Design the inner of two nested handles for compound-lever snips. Yearly need: 100,000.

All positions are from the hinge between the handles, x toward the hand, y toward this handle's own back, tool latched.
- **Hinge:** a 5.89 mm pin. The outer handle straddles this one, 14.5 mm wide inside.
- **Spring:** a coil round the hinge pin, 13.8 mm across and 10.1 mm long. One leg presses outward on this handle about 73 mm back.
- **Blade:** its eye, 10.3 mm wide, sits inside on a 5.89 mm pin at (28.5, 11.7), with up to 1,900 N. A flat on its neck stops the opening.
- **Other blade:** its round pads, 4.8 mm in radius at (28.5, -11.7), must stop this handle 2.4 degrees past latched.
- **Grip:** a soft sleeve, 23 mm thick, covers x = 58 to 166 and must not pull off.

The palm squeezes with 355 N at x = 130. Outdoor use.

The handle has to straddle an eye and a coil and still fit inside its partner. A channel pressed from 1.8 mm C45 sheet does that in one piece: 14.2 mm outside leaves 0.15 mm a side in the partner, and 10.6 mm inside leaves 0.15 mm a side on the eye.

Both pin holes are 6 mm, through both walls. The back starts 25 mm behind the hinge, where its front edge meets the blade's neck as the opening stop. A lobe on the open edges, about 32 mm back, meets the other blade's pads.

The walls taper toward the hand as the bending falls. The weakest place is 98.5 mm back, 7.7 mm deep: 355 N × 31.5 mm on about 47 mm³ is 240 MPa. Hardened to 35 HRC, the steel yields near 900 MPa. Three saw teeth, 0.8 mm high, bite into the grip when it is pulled. Black paint keeps off rust.

The part in OpenSCAD (millimetres):

```openscad
/* Left handle, drawn about the blades' pivot, 25.5 mm ahead of the hinge: x toward the hand, y toward this handle's own back. */

$fn = 96;
eps = 0.01;

HINGE = [25.5, 0];  // the two handles turn on each other here
LINK = [54, 11.7];  // each blade tail turns in its handle here
PIN_HOLE = 6;
OVERTRAVEL = 2.4;
TAIL_T = 6.6;
DRAFT = 5;
PAD_R = 5;
SHEET = 1.8;
BEND_R = 2.7;
LEFT_W = 14.2;  // room for the spring's coil
BACK_START = [50.5, 22.5];
BACK_KNEE = [79, 20.5];
KNEE_R = 150;
EAR_R = 7;
EAR_ANGLE = 40;
INNER_ANGLE = 13;
EAR_KNEE_X = 26;
EAR_ROOT_Y = 19.6;
TANG_ANGLE = 3.5;
TANG_X = 124;
TANG_END = 186;
TANG_TAPER = 1;
BARBS = [146, 158, 170];  // saw teeth that bite into the grip
BARB_L = 6;
BARB_H = 0.8;
CHANNEL_X = [HINGE.x - EAR_R - 8, TANG_END + 5];  // length of the forming tools
LOBE_X = 58;  // the left handle's closing stop
LOBE_PLAY = 0.1;  // what its trimmed edge may stand proud
ARM = norm(LINK - HINGE);
ARM_ANGLE = atan2(LINK.y - HINGE.y, LINK.x - HINGE.x);

function unit(v) = v / norm(v);
function xy(corner) = [corner.x, corner.y];

// The arc that rounds a corner, in steps of two degrees at most.
function corner_arc(before, corner, after, radius) =
    let (
        back = unit(before - corner),
        ahead = unit(after - corner),
        half = acos(back * ahead) / 2,
        centre = corner + unit(back + ahead) * radius / sin(half),
        middle = atan2(corner.y - centre.y, corner.x - centre.x),
        turn = (90 - half) * sign(cross(ahead, back)),
        steps = ceil(abs(turn))
    )
    [for (i = [-steps:steps])
        let (a = middle + turn * i / steps)
        centre + radius * [cos(a), sin(a)]];

// An outline from corners [x, y, radius]. The first and last corners are sharp.
function rounded(corners) = [
    for (i = [0:len(corners) - 1])
        each corners[i][2] == 0
            ? [xy(corners[i])]
            : corner_arc(xy(corners[i - 1]), xy(corners[i]), xy(corners[i + 1]), corners[i][2])
];

// The point at x on a line of that slope which passes offset above centre.
function along(centre, offset, angle, x) =
    [x, centre.y + (x - centre.x) * tan(angle) + offset / cos(angle)];

// The corner whose rounding lies about centre, between an upper and a lower edge of those slopes.
function round_end(centre, radius, upper, lower) =
    let (reach = radius / sin((lower - upper) / 2), way = (upper + lower) / 2)
    [centre.x + reach * cos(way), centre.y + reach * sin(way), radius];

// The bent sheet in section: x runs down from the back, y across the handle.
module channel_section() {
    outer_r = BEND_R + SHEET;
    depth = BACK_KNEE.y + 20;
    flat = LEFT_W - 2 * outer_r;
    translate([outer_r, -flat / 2])
        difference() {
            offset(r = outer_r) square([depth, flat]);
            offset(r = BEND_R) square([depth + 2 * outer_r, flat]);
        }
}

// The handle's channel before it is trimmed: two straight runs joined by the knee.
module channel() {
    $fn = 360;
    slope = atan2(BACK_KNEE.y - BACK_START.y, BACK_KNEE.x - BACK_START.x);
    middle = (slope + TANG_ANGLE) / 2;
    reach = KNEE_R / cos((TANG_ANGLE - slope) / 2);
    front = BACK_KNEE.x - CHANNEL_X[0];
    rear = CHANNEL_X[1] - BACK_KNEE.x;

    translate(BACK_KNEE + reach * [-sin(middle), cos(middle)]) {
        rotate(slope - 90)
            translate([KNEE_R, eps, 0])
                rotate([90, 0, 0])
                    linear_extrude(front + eps) channel_section();
        rotate(slope - 90)
            rotate_extrude(angle = TANG_ANGLE - slope)
                translate([KNEE_R, 0]) channel_section();
        rotate(TANG_ANGLE - 90)
            translate([KNEE_R, rear, 0])
                rotate([90, 0, 0])
                    linear_extrude(rear + eps) channel_section();
    }
}

// The open edge of a handle, deep inside its grip.
function tang_edge(x) =
    along(along(HINGE, -EAR_R, INNER_ANGLE, TANG_X), 0, TANG_ANGLE + TANG_TAPER, x);

// The handle's wall. Its lobe meets the front blade's pads when the tool is squeezed shut.
module handle_outline() {
    pad = PAD_R - (LEFT_W / 2 - SHEET - TAIL_T / 2) * tan(DRAFT);
    angle = asin((EAR_R + pad + LOBE_PLAY) / ARM) - ARM_ANGLE + OVERTRAVEL;
    stop = [
        [each along(HINGE, -EAR_R, angle, LOBE_X), 3],
        [each along(HINGE, -EAR_R, INNER_ANGLE, LOBE_X + 3), 2]
    ];
    barbs = [
        for (x = BARBS)
            each [
                [each tang_edge(x), 0],
                [x, tang_edge(x).y - BARB_H, 0],
                [each tang_edge(x + BARB_L), 0]
            ]
    ];
    polygon(rounded([
        [BACK_START.x, 30, 0],
        [BACK_START.x, EAR_ROOT_Y, 1],
        [each along(HINGE, EAR_R, EAR_ANGLE, EAR_KNEE_X), 20],
        round_end(HINGE, EAR_R, EAR_ANGLE, angle),
        each stop,
        [each tang_edge(TANG_X), 50],
        each barbs,
        [each tang_edge(TANG_END), 2],
        [TANG_END, 30, 0]
    ]));
}

module pin_holes() {
    for (p = [HINGE, LINK])
        translate(p) cylinder(d = PIN_HOLE, h = 2 * LEFT_W, center = true);
}

difference() {
    intersection() {
        channel();
        linear_extrude(2 * LEFT_W, center = true) handle_outline();
    }
    pin_holes();
}
```
